On each side of a shelf-scanning robot, one swinging arm joins a drive wheel to a rear castor. Positions are in mm behind and above the wheel's axis.

- Inboard, a gearmotor: 60 mm frame, 40 mm pilot, four M5 threads on a 52 mm circle, at 45 degrees.
- Outboard, a bearing housing: 39.7 mm spigot, 76 mm flange, four 5.5 mm holes on a 64 mm circle, at 0 and 90 degrees.
- Pivot at (136, -30): 20 mm pin in two flanged bushes, 23 mm outside.
- Castor at (228, 3): M12 stem, 18 mm long, pointing up.
- From the chassis, whose underside is at 52: a 22 mm coil spring, 52 mm long, at 64; a rubber buffer, 20 mm wide and 15 high, at 188; damper tips at (64, 0) and (208, 37).
- The wheel swings up 4.5 degrees and down 3, then meets firm stops.
- Load: 540 N at wheel or castor.
- 300 a year, half for each side.

Left and right arms differ only in which face looks outward, so I make both faces alike and need one part. The gearbox holes are counterbored 9.5 mm from both sides, and the housing's M5 threads are cut 10 mm deep from both sides. One 40 mm bore takes the gearbox's pilot from one face and the housing's spigot from the other.

The arm is 25 mm thick aluminium 6061. That leaves 6.5 mm on each side of the castor's M12 thread. Strength asks for less: 540 N on a 136 mm lever, taken only by the 44 x 25 mm section above the pivot's bore, gives about 9 MPa.

Milling from flat bar suits 300 a year, and cuts both bores and the upper edge in one set-up. That edge has a hollow level with the wheel's axis for the coil spring and a ledge at 37 mm for the rubber. Two sloped pads lie flat against the chassis at the ends of the swing. Both bores have 0.4 mm lead-ins.

The model, in CadQuery:

```python
"""Drive bracket. The bogie arm. Both faces are alike, so that one piece serves left and right."""

import math
import cadquery as cq

CLEAR = {2: 2.4, 2.5: 2.9, 3: 3.4, 4: 4.5, 5: 5.5, 6: 6.6, 8: 9}
PITCH = {2: 0.4, 2.5: 0.45, 3: 0.5, 4: 0.7, 5: 0.8, 6: 1, 8: 1.25, 12: 1.75}
LEAD_IN = 0.4
WHEEL_D = 200
CHASSIS_Z = 152
BRACKET_X = 160
HOUSING_X = 185
GEAR_PILOT = 40
GEAR_PCD = 52
BRACKET_T, BRACKET_R, BRACKET_SINK, BRACKET_THREAD = HOUSING_X - BRACKET_X, 42, (9.5, 5.5), 10
BRACKET_MID = BRACKET_X + BRACKET_T / 2
HOUSING_PCD = 64
CASTORS = {"Front": (100, 30, 125, 30, 56), "Rear": (75, 25, 103, 28, 48)}  # wheel, its width, height, trail, crown
STEM = (12, 18)
STEM_THREAD = 21
REAR_CASTOR = (BRACKET_MID, 228)
PIVOT_Y = 136
BOGIE_RANGE = (-4.5, 3)
BOGIE_PADS = (-172, -86, 86, 105)
RUBBER = (20, 15, 6)
COIL_D = 22
COIL_FITTED = 52
DAMPER_ARM = 72
RUBBER_SEAT_Z, COIL_SEAT_Z = CHASSIS_Z - RUBBER[1], CHASSIS_Z - COIL_FITTED
BOGIE_DROP = 82
BOGIE_BOSS = 17
BUSH_OD = 23
BUSH_SEAT = BUSH_OD - 0.02


def tap(body, d, depth):
    """Blind threads, with three pitches of drilled hole below them."""
    return body.cboreHole(round(d - PITCH[d] + 0.01, 1), d, depth, depth + 3 * PITCH[d])


def outline(points):
    """A closed wire from corners (x, y, radius)."""
    arcs = []
    for a, b, c in zip(points[-1:] + points[:-1], points, points[1:] + points[:1]):
        r, a, b, c = b[2], cq.Vector(*a[:2]), cq.Vector(*b[:2]), cq.Vector(*c[:2])
        u, v = (a - b).normalized(), (c - b).normalized()
        half = u.getAngle(v) / 2
        reach = r / math.tan(half)
        middle = b + (u + v).normalized() * (r / math.sin(half) - r)
        arcs.append((b + u * reach, middle, b + v * reach))
    wire = cq.Workplane("XY").moveTo(arcs[-1][2].x, arcs[-1][2].y)
    for start, middle, end in arcs:
        wire = wire.lineTo(start.x, start.y).threePointArc((middle.x, middle.y), (end.x, end.y))
    return wire.close()


BRACKET_PIVOT, TAIL_Y = (PIVOT_Y, CHASSIS_Z - BOGIE_DROP - WHEEL_D / 2), CASTORS["Rear"][2] - WHEEL_D / 2
BRACKET_TAIL = cq.Workplane("XZ", origin=(REAR_CASTOR[1], TAIL_Y, BRACKET_T / 2))


def bracket_outline():
    """The bogie seen along the wheel's axis: a hollow seats the coil spring, and a ledge the rubber one. Its two top pads are the last stops, behind springs and dampers."""

    def pad(along, swing):
        place = cq.Location((*BRACKET_PIVOT, 0), (0, 0, 1), -swing) * cq.Location((along, BOGIE_DROP, 0))
        return place.toTuple()[0][:2]

    (nose, tail), low, heel = BOGIE_RANGE, BRACKET_PIVOT[1] - BOGIE_BOSS, PIVOT_Y + BOGIE_BOSS
    start, front, rear, end = map(pad, BOGIE_PADS, (nose, nose, tail, tail))
    hollow, ledge = COIL_SEAT_Z - WHEEL_D / 2, RUBBER_SEAT_Z - WHEEL_D / 2
    return outline([
        (-BRACKET_R, low, 36),
        (heel, low, BOGIE_BOSS),
        (heel, TAIL_Y, 28),
        (end[0], TAIL_Y, 3),
        (*end, 3),
        (*rear, 2),
        (rear[0], ledge, 7),
        (heel, ledge, 20),
        (PIVOT_Y - DAMPER_ARM + COIL_D + 8, hollow, 20),
        (front[0], hollow, 7),
        (*front, 16),
        (*start, 32),
    ])


bracket = (
    bracket_outline()
    .extrude(BRACKET_T)
    .faces(">Z")
    .workplane(origin=(0, 0, 0))
    .pushPoints([(0, 0)])
    .hole(GEAR_PILOT)
    .pushPoints([BRACKET_PIVOT])
    .hole(BUSH_SEAT)
    .edges("%CIRCLE")
    .filter(lambda e: e.IsClosed())
    .chamfer(LEAD_IN)
    .polarArray(GEAR_PCD / 2, 45, 360, 4)
    .hole(CLEAR[5])
    .polarArray(HOUSING_PCD / 2, 0, 360, 4)
    .hole(5 - PITCH[5])
)
for side in (">Z", "<Z"):
    bracket = (
        bracket.faces(side)
        .workplane(origin=(0, 0, 0))
        .polarArray(GEAR_PCD / 2, 45, 360, 4)
        .circle(BRACKET_SINK[0] / 2)
        .cutBlind(-BRACKET_SINK[1])
        .polarArray(HOUSING_PCD / 2, 0, 360, 4)
        .circle(5 / 2)
        .cutBlind(-BRACKET_THREAD)
    )
bracket = tap(bracket.copyWorkplane(BRACKET_TAIL).pushPoints([(0, 0)]), STEM[0], STEM_THREAD)

result = bracket
```
